A pinion of 12 teeth, module 1.25, 20° and profile shift +0.4 lifts a wire cutter's lower blade slide through this toothed bar, 12.5 mm from open and 1 mm beyond either end, with up to 4,050 N. Taking the pinion's axis and the slide's side face as datums, with the blades open, the pinion's teeth lie 0.5 to 19 mm from that face and the oiled way's floor is at 18.5 mm; the way's wall is 17 mm in front of the axis and its roof 23.5 mm above, with a 3.5 mm radius in the corner between them. The slide, 2.95 mm thick, offers a notch 5 to 15 mm below the axis, open at the front and 9 mm from the axis at its end, where its corners have a 1.5 mm radius, and a countersunk M3 hole 22.5 mm below and 12.75 mm in front; its rib starts 27.5 mm below, another slide's foot comes to 8 mm in front of the axis from 22 mm below it downward, and 400 bars are needed yearly.

The full blade force has to pass from the teeth into a slide under 3 mm thick. One M3 screw has 5 mm² of section and would see 4,050 / 5 = 810 MPa, so a ground tenon drives the slide and the screw only holds the rack on. The tenon is 6.5 × 10 mm and shears at 62 MPa.

The teeth bear on 17.5 mm of width, 231 N per millimetre at a stall. That calls for 16MnCr5, milled, cut and case-hardened. Sides, back and tenon are then ground. A 1 mm recess around the tenon gives the grinding wheel room.

The pinion also pushes the rack outward with 4,050 × tan 20° = 1.5 kN. The rack is solid for 7.4 mm behind the tooth roots, and its back runs on the way's wall.

Six tooth gaps cover the travel. Below them the bar steps back to 9.5 mm from the axis, clear of the other slide's foot, and the screw's thread sits in that solid tail.

CAD program (OpenSCAD, mm):

```openscad
// Front rack. Solid behind its teeth; a tenon on its side drives the lower slide.
// The pinion's axis lies at y = 0, z = 68, and the slide's side face at x = 5; the front is toward -y.

$fn = 96;

RUN = 0.05;  // off a shaft or slide that runs
SLIP = 0.02;  // off the tenon's height, to push it into the slide's notch
RELIEF_R = 0.5;
PITCH = 0.5;  // M3, ISO 261 coarse
PRESSURE_ANGLE = 20;
BACKLASH = 0.06;
STROKE = 12.5;
OVERTRAVEL = 1;
PINION_Z = 68;
PINION_MODULE = 1.25;
PINION_TEETH = 12;
PINION_SHIFT = 0.4;
PINION_R = PINION_MODULE * PINION_TEETH / 2;
RACK_Y = PINION_R + PINION_MODULE * PINION_SHIFT;
WAY_X = -13.5;
WAY_W = 34;
WAY_TOP = 91.5;
WEB_X = 5;
RACK_CORNER = 2.5;
LOWER_BLEND = 5.5;
SLIDE_TOP = WAY_TOP - 2 * OVERTRAVEL;  // neither slide ever meets the way's roof
FRONT_RACK_Z = [41.5, SLIDE_TOP - STROKE];
FRONT_RACK_GAPS = [-4:1];
TENON_Y = -10.5;
TENON_Z = [53, 63];
TENON_H = 2.8;
TENON_RELIEF = [4.5, 1];
RACK_TAIL = [-9.5, 47, 50];
RACK_SCREW_AT = [-12.75, 45.5];  // its screw sits below the teeth
RACK_THREAD = [3, 7];
RACK_ROOT = 0.38;

spine = (RUN - WAY_W) / 2;
tips = PINION_MODULE - RACK_Y;
root = WEB_X - TENON_RELIEF[1];
eps = 0.01;


function mid(ends) = (ends[0] + ends[1]) / 2;
function size(ends) = abs(ends[1] - ends[0]);

// Fillet from a tenon wall down to the root, flaring to one side (1 or -1).
function foot(wall, side, steps = 24) = [
    for (i = [0:steps])
        let (a = 90 * i / steps)
        [root + RELIEF_R * (1 - sin(a)), wall + side * RELIEF_R * (1 - cos(a))]
];


// Blind threads, the core hole three pitches deeper.
module tap(thread, depth) {
    translate([0, 0, -eps]) {
        cylinder(d = thread, h = depth + eps);
        cylinder(d = thread - PITCH, h = depth + 3 * PITCH + eps);
    }
}


// Tooth gaps across x, counted in pitches from the pinion's axis.
module rack_teeth(gaps) {
    slope = tan(PRESSURE_ANGLE);
    half = (PI * PINION_MODULE / 2 + BACKLASH) / 2;
    floor_y = 1.25 * PINION_MODULE;
    mouth = -1.5 * PINION_MODULE;
    for (k = gaps)
        translate([WAY_X - eps, 0, PINION_Z + k * PI * PINION_MODULE])
            rotate([90, 0, 90])
                linear_extrude(WEB_X - WAY_X + 2 * eps)
                    offset(r = RACK_ROOT) offset(delta = -RACK_ROOT)
                        polygon([
                            [-RACK_Y - mouth, -half + mouth * slope],
                            [-RACK_Y - mouth, half - mouth * slope],
                            [-RACK_Y - floor_y, half - floor_y * slope],
                            [-RACK_Y - floor_y, -half + floor_y * slope]
                        ]);
}


module rack_outline() {
    turn = atan2(tips - RACK_TAIL[0], RACK_TAIL[2] - RACK_TAIL[1]);
    blend_y = RACK_TAIL[0] + LOWER_BLEND;
    blend_z = RACK_TAIL[1] - LOWER_BLEND * tan(turn / 2);
    steps = 24;
    polygon(concat(
        [[spine, FRONT_RACK_Z[0]], [RACK_TAIL[0], FRONT_RACK_Z[0]]],
        [for (i = [0:steps])
            let (a = 180 - turn * i / steps)
            [blend_y + LOWER_BLEND * cos(a), blend_z + LOWER_BLEND * sin(a)]],
        [
            [tips, RACK_TAIL[2]],
            [tips, FRONT_RACK_Z[1]],
            // the top corner clears the way's round one
            [spine + RACK_CORNER, FRONT_RACK_Z[1]],
            [spine, FRONT_RACK_Z[1] - RACK_CORNER]
        ]
    ));
}


// The tenon, with a fillet round its foot on the three sides inside the rack.
module tenon() {
    top = WEB_X + TENON_H;
    sunk = root - 1;
    low = TENON_Z[0] + SLIP / 2;
    high = TENON_Z[1] - SLIP / 2;
    intersection() {
        translate([0, 0, FRONT_RACK_Z[0]])
            linear_extrude(size(FRONT_RACK_Z))
                polygon(concat(
                    [[sunk, spine], [top, spine], [top, TENON_Y]],
                    foot(TENON_Y, 1),
                    [[sunk, TENON_Y + RELIEF_R]]
                ));
        rotate([90, 0, 0])
            linear_extrude(WAY_W)
                polygon(concat(
                    [[top, low], [top, high]],
                    foot(high, 1),
                    [[sunk, high + RELIEF_R], [sunk, low - RELIEF_R]],
                    [for (p = [24:-1:0]) foot(low, -1)[p]]
                ));
    }
}


module front_rack_blank() {
    relief_z = size(TENON_Z) + 2 * TENON_RELIEF[0];
    difference() {
        union() {
            difference() {
                translate([WAY_X, 0, 0])
                    rotate([90, 0, 90])
                        linear_extrude(WEB_X - WAY_X)
                            rack_outline();
                // a relief round the tenon, for the grinding wheel
                rotate([90, 0, 0])
                    linear_extrude(WAY_W)
                        offset(r = RELIEF_R) offset(delta = -RELIEF_R)
                            translate([root, mid(TENON_Z) - relief_z / 2])
                                square([TENON_H, relief_z]);
            }
            tenon();
        }
        translate([WEB_X, RACK_SCREW_AT[0], RACK_SCREW_AT[1]])
            rotate([0, -90, 0])
                tap(RACK_THREAD[0], RACK_THREAD[1]);
    }
}


difference() {
    front_rack_blank();
    rack_teeth(FRONT_RACK_GAPS);
}
```
